Lower half of a 5.8 GHz dipole, for the video antenna of a small racing quadcopter. It surrounds the end of a coaxial cable and must act as a quarter-wave conductor, joined to the cable's braid at its upper end only and open below.

The cable's jacket is 1.13 mm across, and the braid under it 0.9 mm. The bared core goes on upward as the other half. The braid is soldered where it leaves this part. Below that joint the jacketed cable runs down the middle and must not touch the wall.

A clear heat-shrink tube, 5 mm before shrinking, slides over the finished joint and must not be cut by it. It runs on 4.5 mm past the open lower end and shrinks in there, round the binding on the cable. The antenna stands in the open and gets knocked in crashes, so keep it light. Yearly need: 5,000.

A quarter wave at 5.8 GHz is 300 / 5.8 / 4 = 12.9 mm, so the sleeve is 13 mm long. I turn it from C360 brass, which cuts freely and solders well, and plate it with nickel against tarnish.

The outside is 4.5 mm, so the 5 mm tube slips on before it shrinks. A 3.6 mm bore leaves a 0.45 mm wall and 1.2 mm of air round the cable's jacket. The bore is 10.5 mm deep and ends in the cone of an ordinary drill point, so it needs no second boring tool.

A 1 mm hole goes on through the closed end. It fits the 0.9 mm braid with room for solder and holds it over 1.7 mm, which also centres the cable. The closed end is domed to a 2.25 mm radius with a small flat round the hole. The dome follows the drill's cone, so the wall stays at least as thick there, and it gives the heat shrink no edge to split on. At the open end the tube shrinks in over the outer corner and could split on a square one, so I round that corner to 0.2 mm. This leaves 0.25 mm of the wall's end flat.

The part in OpenSCAD (millimetres):

```openscad
// Antenna sleeve.

$fn = 96;

DIPOLE_L = 13;
DIPOLE_D = 4.5;
DIPOLE_BORE = 3.6;
DIPOLE_HOLE = 1;
DIPOLE_DEPTH = 10.5;
DIPOLE_FLAT = 0.85;
DIPOLE_EDGE = 0.2;  // rounds the open end's outer corner, over which the heat shrink draws in
DIPOLE_SHOULDER = DIPOLE_L - sqrt(pow(DIPOLE_D / 2, 2) - pow(DIPOLE_FLAT, 2));

r = DIPOLE_D / 2;
bore = DIPOLE_BORE / 2;
hole = DIPOLE_HOLE / 2;

// Points on an arc about c, from angle a0 to a1, both ends included
function arc(c, radius, a0, a1, steps = 24) =
    [for (i = [0 : steps])
        let (a = a0 + (a1 - a0) * i / steps)
        c + radius * [cos(a), sin(a)]];

module sleeve() {
    rotate_extrude()
        polygon(concat(
            [
                [hole, DIPOLE_L],
                [hole, DIPOLE_DEPTH + (bore - hole) / tan(59)],
                [bore, DIPOLE_DEPTH],
                [bore, 0]
            ],
            arc([r - DIPOLE_EDGE, DIPOLE_EDGE], DIPOLE_EDGE, -90, 0),
            arc([0, DIPOLE_SHOULDER], r, 0, acos(DIPOLE_FLAT / r))
        ));
}

sleeve();
```
